- Covers the place where a gripper's cable leaves, and shows its status lamp.
- Datum: gripper axis, rear face Z 0, cable toward +Y.
- Cable sleeve: 6.35 mm across, axis at Z 4.5, ending at Y 30.6.
- Clamp bar under the cap: 16.4 × 5.4 mm, centred at Y 23.9; screw heads reach Z 10.5.
- Light pipe: 2.8 mm rod along Y at Z 12.8, from Y 21.4 to 30.7.
- Base plate: a 1 mm rim from Z 3 to 4 follows the cap's foot.
- Rear shells: 1.6 mm wall, outside crowned across X to a radius of 96 mm, with its crest at Y 25.9. Their opening is 18 mm wide to Z 19, with a 6.2 mm slot on to Z 23.4. They slide on from the front after the cap.
- Stay within 35 mm of the axis.
- No load but handling; indoors; 1,000 a year.

With shells that go on afterwards, the cap needs no screws. A lip stands inside the base's rim, and a 6 mm wide tab reaches 1.3 mm under the edge of the shells, which then hold it down.

It is a PC-ABS moulding with a 1.6 mm wall. The arch rises to Y 30.8, enough to cover the clamp and finish level with the light pipe. Its front slopes down to a low round foot on the shells.

The cable opening is a slot open toward the base, so the cap drops over a sleeve that is already clamped. The light pipe sits in a 2.9 mm hole. A boss inside lengthens that hole to about 3.5 mm, which keeps the rod straight while it is bonded.

The part in FreeCAD (millimetres):

```python
"""Cable cap."""

import math

import FreeCAD as App
import Part
from FreeCAD import Vector

LEAD_IN = 0.3
BODY_R = 30
WALL = 1.6
SEAM = 0.1
DRAFT = 0.6
CROWN_Y = 25.9
CROWN_R = 96
TAB_W = 6
HUMP = ((0, 30.8), (6, 30.3), (16, 23.2))  # X, Y: crest, shoulder, foot
HUMP_CENTRE_Z, HUMP_FOOT_R, HUMP_FOOT_Y, HUMP_SLOPE, HUMP_BLEND = 6, 17.5, 26.3, 28, 3
LAMP_Z = 12.8
LAMP_D = 2.8
LAMP_BOSS_Y = 27.2
BASE_T = 4
FLOOR_T, RIM_W, LIP_PLAY = 3, 1, 0.15
CABLE_Z = 4.5
SLEEVE_D = 6.35


def tan(degrees):
    return math.tan(math.radians(degrees))


def polygon(points):
    return Part.Face(Part.makePolygon(points + points[:1]))


def turned(*profile):
    """A body of revolution about the hump's upright axis from (radius, Y) corners."""
    face = polygon([Vector(0, y, HUMP_CENTRE_Z - r) for r, y in profile])
    return face.revolve(Vector(0, 0, HUMP_CENTRE_Z), Vector(0, 1, 0), 360)


def crown(inset):
    """All that lies above the crowned top of the rear shells."""
    above = Part.makeBox(64, 24, 40, Vector(-32, CROWN_Y - 12, 0))
    return above.cut(Part.makeCylinder(CROWN_R - inset, 40, Vector(0, CROWN_Y - CROWN_R, 0)))


def hump_outline(inset):
    crest, shoulder, foot = [Vector(x, y, 0) for x, y in HUMP]
    # the flank is an arc tangent to the top arc at the shoulder
    top_r = (shoulder - crest).Length ** 2 / (2 * (crest.y - shoulder.y))
    shoulder_in = (Vector(0, crest.y - top_r, 0) - shoulder).normalize()
    chord = foot - shoulder
    flank_r = chord.dot(chord) / (2 * chord.dot(shoulder_in))
    centre = shoulder + shoulder_in * flank_r
    foot_in = (centre - foot).normalize()

    a = shoulder + shoulder_in * inset
    middle = centre - (shoulder_in + foot_in).normalize() * (flank_r - inset)
    b = foot + foot_in * inset
    c = b + Vector(-foot_in.y, foot_in.x, 0) * 6  # end of the skirt

    def flip(p):
        return Vector(-p.x, p.y, 0)

    arch = [
        Part.Arc(flip(a), crest - Vector(0, inset, 0), a),
        Part.Arc(a, middle, b),
        Part.LineSegment(b, c),
        Part.LineSegment(c, flip(c)),
        Part.LineSegment(flip(c), flip(b)),
        Part.Arc(flip(b), flip(middle), flip(a)),
    ]
    return Part.Face(Part.Wire([e.toShape() for e in arch]))


def rim_lip(y0, y1):
    """The lip by which a rear cover stands inside the base plate's rim, between two heights."""
    z0 = FLOOR_T + SEAM
    lip = hump_outline(RIM_W + LIP_PLAY).translated(Vector(0, 0, z0)).extrude(Vector(0, 0, BASE_T + 1.2 - z0))
    lip = lip.cut(hump_outline(RIM_W + 1.3).extrude(Vector(0, 0, 8)))
    return lip.common(Part.makeBox(2 * BODY_R, y1 - y0, 20, Vector(-BODY_R, y0, -10)))


def hump_body(inset):
    """An arch with a sloping front that ends in a low, round foot."""
    foot_r = HUMP_FOOT_R - inset

    def height(r):
        return HUMP_FOOT_Y + (HUMP_FOOT_R - r) * tan(HUMP_SLOPE) - inset / math.cos(math.radians(HUMP_SLOPE))

    hump = hump_outline(inset).translated(Vector(0, 0, BASE_T - inset)).extrude(Vector(0, 0, 45))
    hump = hump.cut(turned((2, 40), (2, height(2)), (45, height(45)), (45, 10), (60, 10), (60, 40)))
    if not inset:
        # edges between the sloping front and the arch
        hump = hump.makeFillet(HUMP_BLEND, [e for e in hump.Edges if isinstance(e.Curve, Part.BSplineCurve)])
    return hump.common(turned((0, 15), (foot_r + 0.2, 15), (foot_r - 0.15, 35), (0, 35)))


def cap_holes():
    lamp = Part.makeCylinder((LAMP_D + SEAM) / 2, 15, Vector(0, 20, LAMP_Z), Vector(0, 1, 0))
    r = SLEEVE_D / 2
    top = Part.Arc(Vector(-r, 20, CABLE_Z), Vector(0, 20, CABLE_Z + r), Vector(r, 20, CABLE_Z)).toShape()
    sides = Part.makePolygon([
        Vector(r, 20, CABLE_Z),
        Vector(r, 20, CABLE_Z - 6),
        Vector(-r, 20, CABLE_Z - 6),
        Vector(-r, 20, CABLE_Z),
    ])
    slot = Part.Face(Part.Wire([top] + sides.Edges)).extrude(Vector(0, 15, 0))
    return [lamp, slot]


under, r = CROWN_Y - WALL - 0.1, HUMP_FOOT_R - 0.1
# it hooks under the shells
tab = polygon([Vector(x, y, HUMP_CENTRE_Z) for x, y in (
    (r - 1.2, under - 1.2), (r + 1.3, under - 1.2), (r + 1.3, under - LEAD_IN), (r + 0.7, under), (r, under),
    (r, CROWN_Y + 0.2), (r - 1.3, CROWN_Y + 0.2))])
tab = tab.revolve(Vector(0, 0, HUMP_CENTRE_Z), Vector(0, -1, 0), 180)
tab = tab.common(Part.makeBox(TAB_W, 80, 80, Vector(-TAB_W / 2, -40, -40)))

cap = hump_body(0).cut(hump_body(WALL))
cap = cap.common(crown(-SEAM))

# seat of the light pipe, run into the wall
seat_r, seat_h = LAMP_D / 2 + 1.1, 2.5
seat = Part.makeCone(seat_r, seat_r + seat_h * tan(DRAFT), seat_h, Vector(0, LAMP_BOSS_Y, LAMP_Z), Vector(0, 1, 0))

cap = cap.fuse([rim_lip(CROWN_Y + 0.1, 40), tab, seat]).removeSplitter()
for hole in cap_holes():
    cap = cap.cut(hole)

result = cap.removeSplitter()
Part.show(result)
```
